Design the target that trips an inductive limit switch when a turntable steers too far. It hangs from a fixed 13 mm web through a tapped M8 hole, 210 mm from the steering axis; a rim wall stands 226 mm from that axis. The switch is 12 mm across, senses steel up to 4 mm away, and passes at the same radius with its face 25 mm below the web. At the end of normal steering the two centres are still 5° apart and the switch must stay clear; 5° later, at the hard stop, it must be fully covered. It works outdoors among grease and dust and carries no load. Each unit has two, so 400 are made a year.

The target must be steel, wider than the 12 mm switch, and easy to tighten. Hexagon bar of C45 gives all three: it is sawn, turned at one end, threaded and blackened, and its flats take a spanner.

It is 23 mm long, which leaves a 2 mm gap, half the switch's range. Five degrees at 210 mm is 18.3 mm. A hexagon 19 mm across flats reaches 11 mm at its corners and the switch reaches 6, so 1.3 mm stays free at the end of normal steering whichever way the thread stops. The corners also clear the rim wall by 5 mm.

The M8 stud is 12 mm long, so it ends inside the 13 mm web. A 3 mm relief of 6 mm diameter under the hexagon lets the shoulder pull up flat.

CAD program (build123d, mm):

```python
"""Switch dog, drawn upside down: z = 0 is the shoulder that bears on the web's underside, and the hexagon, which hangs down in use, points up."""

import math
from build123d import *

RELIEF = 3
DOG_AF, DOG_H, DOG_THREAD, DOG_NECK = 19, 23, 12, 6
VIA = "via"


def outline(corners, plane=Plane.XY):
    """A face through corners (u, v). A third number chamfers the corner, or rounds it if negative; (VIA, u, v) bends a side into an arc."""
    spots = [Vector(*c[1:3]) if c[0] == VIA else Vector(*c[:2]) for c in corners]
    path = []
    for k, corner in enumerate(corners):
        here = spots[k]
        if corner[0] == VIA or len(corner) == 2:
            path.append((here, corner[0] == VIA))
            continue
        back, on = (spots[k - 1] - here).normalized(), (spots[(k + 1) % len(spots)] - here).normalized()
        half, size = math.acos(back.dot(on)) / 2, abs(corner[2])
        leg = size if corner[2] > 0 else size / math.tan(half)
        crest = [] if corner[2] > 0 else [(here + (back + on).normalized() * (size / math.sin(half) - size), True)]
        path += [(here + back * leg, False), *crest, (here + on * leg, False)]
    edges = []
    for k, (start, bent) in enumerate(path):
        (second, arc), (third, _) = path[(k + 1) % len(path)], path[(k + 2) % len(path)]
        if not bent and (second - start).length > 1e-6:
            edges.append(Edge.make_three_point_arc(start, second, third) if arc else Edge.make_line(start, second))
    return plane * Face(Wire(edges))


def profile(*corners):
    """The half section of a round piece: corners (radius, z)."""
    return outline(corners, Plane.XZ)


with BuildPart() as dog:
    with BuildSketch():
        RegularPolygon(DOG_AF / 2, 6, major_radius=False)
    extrude(amount=DOG_H)
    revolve(profile((0, 0), (DOG_NECK / 2, 0), (DOG_NECK / 2, -RELIEF), (4, -RELIEF), (4, -DOG_THREAD, 1), (0, -DOG_THREAD)), Axis.Z)

result = dog.part
```
